- Cross member under the seat post of a power chair; two of them carry the post's load out to the side rails.
- Datum: underside of the 4 mm deck plate, midway between the rails. The rails' inner faces are 75 mm to each side, and they are 40 mm deep from the deck down.
- The post's square socket stands on the deck. Its front and rear walls, each 55 mm wide, come down over the middle of one cross member each.
- Load: 8 kN up or down over the middle 55 mm, when someone hauls on the chair's handle with 450 N.
- Keep within 50 mm below the deck, for floor clearance.
- Both ends are closed by welding, and the frame is then washed and baked.
- 200 a year.

The load is short and heavy, so the tube stands on edge: 30 × 40 × 2 mm box in S355, with the 40 mm upright to match the rails' depth. Square saw cuts at 150 mm butt against both rails, and the top lies flat under the deck.

Taken as simply supported, 8 kN spread over 55 mm bends it by 8,000 × (150/4 − 55/8) = 245 N m. With a section modulus of 2,460 mm³ at the vent hole that is about 100 MPa, well under 355. The welded ends and the deck lower it further.

A 5 mm hole in the middle of the underside vents the closed tube while the coating is baked and lets wash water run out.

The part in FreeCAD (millimetres):

```python
"""Deck tube. z runs along it from one rail to the other, and y is up.
The origin is the middle of one sawn end: 20 mm below the deck's underside, and 75 mm to the side of the brief's datum."""

import FreeCAD as App
import Part
from FreeCAD import Vector

RAIL_X = 90
RAIL = (30, 40, 2)
LENGTH = 2 * RAIL_X - RAIL[0]


def centred(w, h, r, length):
    box = Part.makeBox(w, h, length, Vector(-w / 2, -h / 2, 0))
    corners = [e for e in box.Edges if e.BoundBox.ZLength > length / 2]
    return box.makeFillet(r, corners)


def box_tube(section, length):
    """Box tube along z."""
    w, h, wall = section
    outer = centred(w, h, 2 * wall, length)
    inner = centred(w - 2 * wall, h - 2 * wall, wall, length)
    return outer.cut(inner)


tube = box_tube(RAIL, LENGTH)
tube = tube.cut(Part.makeCylinder(5 / 2, RAIL[1], Vector(0, 0, LENGTH / 2), Vector(0, -1, 0)))  # vent

result = tube
Part.show(result)
```
